At the rear of an air drive a magnet turns with the shaft, and two reed switches outside must sense it. This part houses the magnet and carries the switches. 1,500 a year.

Datum: axis and the cup's rear face, z = 0, positive rearward.

- Cup: 50 mm diameter, with a 25 mm boss 2.5 mm high. Its edge has notches 8 mm wide and 4.5 mm deep on a 43 mm circle; those at −30°, 90° and 210° have an M3 thread in the floor.
- Magnet carrier: sweeps 10.3 mm radius from z = 5 to 13.
- Switch blocks: clamped anywhere round the outside at 12.5 mm radius by M2 screws at z = 23.7. They reach down to z = 5, and below z = 19.5 their seats widen by 0.6° a side, to 12.65 mm radius. Each screw pulls on a loose block 6.4 mm high that lies between 7.5 and 11 mm radius.
- Cover: 25 mm diameter, lower edge at z = 24.9, held by one central 2.9 mm tapping screw that reaches down to z = 17. Under its middle a 9.4 mm boss hangs down past that edge to z = 23.5. A 6.6 mm socket in the boss, 1.5 mm deep with its floor at z = 25, centres the cover on this part.

The switches should sit close to the magnet. Indoor machine air, some oil.

The field has to pass through the wall, so the part must be non-magnetic, and resin also gives all the detail in one shot. I mould it in PBT-GF30, which stands oil, with 0.6° of draft.

A flange of 50 mm matches the cup. Three tabs fill the threaded notches with 0.2 mm of play, so they set the angle and take side knocks. The M3 heads sink into the flange.

The barrel is 25 mm across with a 1.8 mm wall, about 0.5 mm outside the magnet carrier's sweep. That brings the switches as near as the turning part allows.

Near the top a deck at z = 20.5 carries the loose blocks, with their threads at the screw's height. The barrel's rim stands 2 mm above the deck and forms the lower lip of a T-slot; the cover forms the upper one. A low wall of 14.6 mm diameter stands behind the blocks, so they can't slip inward off their screws.

The cover screw bites into a 6.4 mm post with a 2.5 mm hole.

The model, in CadQuery:

```python
"""Switch base. A flange with three tabs that sit in the cup's notches, and the barrel that the magnet turns in."""

import math
import cadquery as cq

EDGE = 0.3
DRAFT, ROOT_R = 0.6, 0.5  # degrees of draft, and the radius in inside corners
SMALL_M = 3
CLEAR = {2: 2.2, 3: 3.4, 4: 4.3}  # ISO 273 clearance holes
CUP_D = 50
NOTCH_W, NOTCH_DEPTH, BODY_PCD = 8, 4.5, 43
BASE_SCREW_ANGLES = (-30, 90, 210)
FLANGE_D, FLANGE_H, SCREW_NOTCH_W, SCREW_SEAT_Z = CUP_D, 4.5, 7, 1
BARREL_D = 25
BARREL_H = 22.5
RAIL_GAP = 2.4
WALL, DECK_T, TAB_PLAY = 1.8, 1.6, 0.2
RAIL_D, RAIL_LAND = 22, 3  # T-slot for the holding blocks
BACK_D, BACK_T, BACK_H = 14.6, 1.2, 4  # the slot's back wall keeps the holding blocks at their screws
POST_D = 6.4
POST_TOP = 25
POST_FOOT = 16
POST_HOLE_D = 2.5
NUT_BLOCK_H = 6.4
RAIL_H = (NUT_BLOCK_H - RAIL_GAP) / 2  # a block that stands on the deck has its thread in the middle of the slot
SLOPE = math.tan(math.radians(DRAFT))
BARREL_ROOT_R = BARREL_D / 2 + (BARREL_H - RAIL_LAND - FLANGE_H) * SLOPE


def polar(diameter, angles):
    return [(diameter / 2 * math.cos(math.radians(a)), diameter / 2 * math.sin(math.radians(a))) for a in angles]


BASE_SCREWS = polar(BODY_PCD, BASE_SCREW_ANGLES)


def revolved(points):
    """A half section of (radius, z) points, turned about z. A third number rounds that corner."""
    section = cq.Sketch().polygon([point[:2] for point in (*points, points[0])])
    for r, z, radius in (point for point in points if len(point) == 3):
        section = section.reset().vertices(cq.selectors.NearestToPointSelector((r, z, 0))).fillet(radius)
    return cq.Workplane("XZ").placeSketch(section.reset()).revolve(360, (0, 0, 0), (0, 1, 0))


def notches(angles, width):
    """Round-ended notches that open outward from the screw circle of the vane cup."""
    places = [
        cq.Location((0, 0, 0), (0, 0, 1), angle) * cq.Location((BODY_PCD / 2 + width / 2, 0, 0))
        for angle in angles
    ]
    return cq.Sketch().push(places).slot(width, width).reset()


deck, hollow, post = BARREL_H - RAIL_H, FLANGE_H - WALL, POST_D / 2
flange = [(FLANGE_D / 2, 0), (FLANGE_D / 2 - FLANGE_H * SLOPE, FLANGE_H, EDGE)]
inner, back, lean = BARREL_ROOT_R - WALL, BACK_D / 2, BACK_H * SLOPE
back_wall = [(back, deck), (back - lean, deck + BACK_H, EDGE), (back - lean - BACK_T, deck + BACK_H, EDGE), (back - 2 * lean - BACK_T, deck, ROOT_R)]

base = revolved([*flange, (BARREL_ROOT_R, FLANGE_H, ROOT_R), (BARREL_D / 2, BARREL_H - RAIL_LAND), (BARREL_D / 2, BARREL_H),
                 (RAIL_D / 2, BARREL_H), (RAIL_D / 2, deck), *back_wall, (post + (POST_TOP - deck) * SLOPE, deck, ROOT_R),
                 (post, POST_TOP, EDGE), (0, POST_TOP), (0, 0)])

screw_walls = cq.Workplane("XY").placeSketch(notches(BASE_SCREW_ANGLES, SCREW_NOTCH_W + 2 * WALL)).extrude(hollow)
pocket = cq.Workplane("XY").circle(FLANGE_D / 2 - WALL).extrude(hollow).cut(screw_walls)
base = base.cut(pocket)
base = base.edges(
    cq.selectors.BoxSelector((-FLANGE_D, -FLANGE_D, hollow - EDGE), (FLANGE_D, FLANGE_D, hollow + EDGE))
).fillet(ROOT_R)

base = base.cut(revolved([(0, hollow), (inner, hollow), (inner - (deck - DECK_T - hollow) * SLOPE, deck - DECK_T, ROOT_R),
                          (post, deck - DECK_T, ROOT_R), (post, POST_FOOT), (0, POST_FOOT)]))

tabs = notches(BASE_SCREW_ANGLES, NOTCH_W - TAB_PLAY).circle(CUP_D / 2, mode="i").reset()
base = base.union(cq.Workplane("XY").placeSketch(tabs).extrude(-NOTCH_DEPTH, taper=DRAFT))

seat = cq.Workplane("XY").workplane(offset=SCREW_SEAT_Z)
base = base.cut(seat.placeSketch(notches(BASE_SCREW_ANGLES, SCREW_NOTCH_W)).extrude(FLANGE_H, taper=-DRAFT))
base = base.cut(seat.pushPoints(BASE_SCREWS).circle(CLEAR[SMALL_M] / 2).extrude(-(SCREW_SEAT_Z + NOTCH_DEPTH)))
base = base.cut(cq.Workplane("XY").circle(POST_HOLE_D / 2).extrude(POST_TOP))

result = base
```
